- Joins a folding tether coupling to the rear wall of a pipe crawler. A winch drags the dead crawler out by it.
- Datum: the wall's face, on the coupling's axis; x aft, y across, z up, in mm.
- Wall threads: M4 at y ±10.5, z -11 and +13. A cable gland, 15 over its corners, stands on the axis.
- Knuckle: 32 wide and 32 high, with a round end of 16 radius about a cross axis at x 28. It folds up by 90 degrees and must stop when level.
- Hinge: two screws with Ø12.96 shoulders, one from each side, which enter the knuckle by 2.
- Pull: 1,000 N, up to 45 degrees sideways, acting at x 78.
- Mud, water, knocks; 150 a year.

A sideways pull is the hard case: 707 N at 78 mm tries to prise the fork off the wall. With the fork 42.2 mm wide, the worst M4 screw takes about 960 N, or 110 MPa, which a stainless screw bears well.

The fork is milled from one block of 303 stainless: a 9 mm back plate, two 5 mm ears and a 4 mm floor that ties them together. The floor lies exactly under the knuckle and is its stop when level; above, the fork is open, so the knuckle can fold up.

The knuckle's round end comes to 3 mm from the back plate. Screw heads 4 mm high would foul it, so they are sunk 4 mm and end flush. A 19 mm hole clears the gland.

The ears have 13 mm bores for the hinge shoulders. In a straight pull each ear carries 500 N, only 500 / (13 × 5) = 8 MPa in the bore. The ears' rear ends slope and are rounded at the top.

The part in FreeCAD (millimetres):

```python
"""Coupling fork, drawn in the crawler's coordinates: the brief's datum lies at x 408, y 0, z 72."""

import FreeCAD as App
import Part
from FreeCAD import Vector

AFT = Vector(1, 0, 0)
FORE = Vector(-1, 0, 0)
RIGHT = Vector(0, 1, 0)
SIDES = (-1, 1)  # left, right
CLEAR = {2: 2.4, 2.5: 2.9, 3: 3.4, 4: 4.5, 5: 5.5, 8: 9}  # ISO 273, medium
BODY_X = (-40, 408)
TAIL_Z = 72
FOLD_X = 436
KNUCKLE_HALF = 16
EAR_T = 5
HINGE_D = 13
TAIL_SCREWS = [(a * 10.5, TAIL_Z + b) for a in SIDES for b in (-11, 13)]


def drill(points, way, d, depth):
    """Holes from their mouths along a way."""
    return [Part.makeCylinder(d / 2, depth, point, way) for point in points]


def on_x(x, points):
    return [Vector(x, y, z) for y, z in points]


def make_coupling_fork():
    rear, inner = BODY_X[1], KNUCKLE_HALF + 0.1
    half = inner + EAR_T

    profile = [(rear, TAIL_Z - 20), (FOLD_X + 22, TAIL_Z - 20), (FOLD_X + 22, TAIL_Z - 12), (FOLD_X + 8, TAIL_Z + 19), (rear, TAIL_Z + 19)]
    points = [Vector(x, -half, z) for x, z in profile]
    fork = Part.Face(Part.makePolygon(points + points[:1])).extrude(RIGHT * (2 * half))
    top_edge = [e for e in fork.Edges if e.CenterOfMass.distanceToPoint(Vector(FOLD_X + 8, 0, TAIL_Z + 19)) < 0.01]
    fork = fork.makeFillet(12, top_edge)

    slot = Part.makeBox(31 + FOLD_X - rear, 2 * inner, KNUCKLE_HALF + 20, Vector(rear + 9, -inner, TAIL_Z - KNUCKLE_HALF))
    upright = [e for e in slot.Edges if e.BoundBox.XLength < 0.01 and e.BoundBox.YLength < 0.01]
    slot = slot.makeFillet(3.2, upright)

    tools = [slot]
    tools += drill([Vector(rear, 0, TAIL_Z)], AFT, 19, 9)
    tools += drill(on_x(rear + 9, TAIL_SCREWS), FORE, CLEAR[4], 9)
    tools += drill(on_x(rear + 13, TAIL_SCREWS), FORE, 7.6, 8)
    tools += drill([Vector(FOLD_X, -half, TAIL_Z)], RIGHT, HINGE_D, 2 * half)
    for tool in tools:
        fork = fork.cut(tool)
    return fork.removeSplitter()


result = make_coupling_fork()
Part.show(result)
```
